- This plate hangs a 200 W servo motor on a deck and lets it slide to tension a toothed belt.
- Datum: motor axis and the deck's underside. The belt runs along x.
- Motor: 60 mm square flange, its face level with the deck's underside. Spigot 50 x 3 mm; four M5 screws come through the flange on a 70 mm circle at 45°.
- Deck: a 64 mm wide slot surrounds the motor. M4 threads at x = ±18, y = ±37.5 mm.
- Travel: ±2 mm along x.
- A pulley with a 24 mm hub and 32 mm flanges sits on the shaft. Its hub starts 5.65 mm under the deck, and the belt's upper edge runs 15 mm under it.
- Room: a fixed strip stands 32.3 mm from the axis, on the side away from the belt. Two of its M4 x 6 screws stand 1 mm out of it toward the motor, at y = ±8 mm and 9 mm above the deck's underside.
- Load: 68 N m at the turret, through 50:1 and 2:1, on a pulley of 14.3 mm pitch radius.
- Room air, 150 a year.

The belt pulls with only 68 / (50 x 2) / 0.01432 = 47 N, besides its own tension. Room and threads, not strength, shape this plate.

- **Milled 6061, anodised.** It is a flat piece with one close bore, made in a vise and turned over once for thickness.
- **60 mm long.** At the end of its 2 mm travel the plate is still 0.3 mm clear of the strip. The motor above it is not clear of the strip's two screws: their tips stand 31.3 mm from the axis, and its side, at 30 mm, meets them after 1.3 mm. These two screws must be cut to 5 mm, flush with the strip, to free the whole travel.
- **86 mm wide.** It bridges the 64 mm slot and leaves 3.25 mm outside the mounting slots.
- **7 mm thick.** This gives the motor's M5 screws almost nine turns, and the belt still runs 8 mm below.
- **50 mm bore, right through.** Its upper end centres the motor's spigot. The lower end takes the pulley's hub, and the pulley's 32 mm flanges can pass.
- **Four slots, 4.5 mm wide with 4 mm of travel.** They run along the belt, so the motor moves without turning.

CAD program (OpenSCAD, mm):

```openscad
// Turn motor mount.

$fn = 96;

CLEAR_4 = 4.5;
EDGE = 0.4;

// Turn motor
motor_pcd = 70;
motor_m = 5;
motor_spigot = 50;

// Turn mount
length = 60;
width = 86;
t = 7;
screws = [18, 37.5];
corner_r = 5;
MOUNT_SLIDE = 4;

eps = 0.01;

module circle_of(pcd, count, start = 0) {
    for (k = [0 : count - 1])
        rotate(start + 360 * k / count)
            translate([pcd / 2, 0])
                children();
}

module corners_of(half_x, half_y) {
    for (i = [-1, 1], j = [-1, 1])
        translate([i * half_x, j * half_y])
            children();
}

module rounded_rectangle(x, y, r) {
    offset(r = r)
        square([x - 2 * r, y - 2 * r], center = true);
}

module slot(separation, d) {
    hull()
        for (i = [-1, 1])
            translate([i * separation / 2, 0])
                circle(d = d);
}

module drill(d, depth) {
    translate([0, 0, -depth - eps])
        cylinder(d = d, h = depth + 2 * eps);
}

// A bore that locates something, with its lead-in.
module seat_bore(d, depth) {
    translate([0, 0, -EDGE])
        cylinder(r1 = d / 2, r2 = d / 2 + EDGE + eps, h = EDGE + eps);
    drill(d, depth);
}

module mount() {
    difference() {
        translate([0, 0, -t])
            linear_extrude(height = t)
                difference() {
                    rounded_rectangle(length, width, corner_r);
                    corners_of(screws[0], screws[1])
                        slot(MOUNT_SLIDE, CLEAR_4);
                }
        seat_bore(motor_spigot, t);
        circle_of(motor_pcd, 4, 45)
            drill(motor_m, t);
    }
}

mount();
```
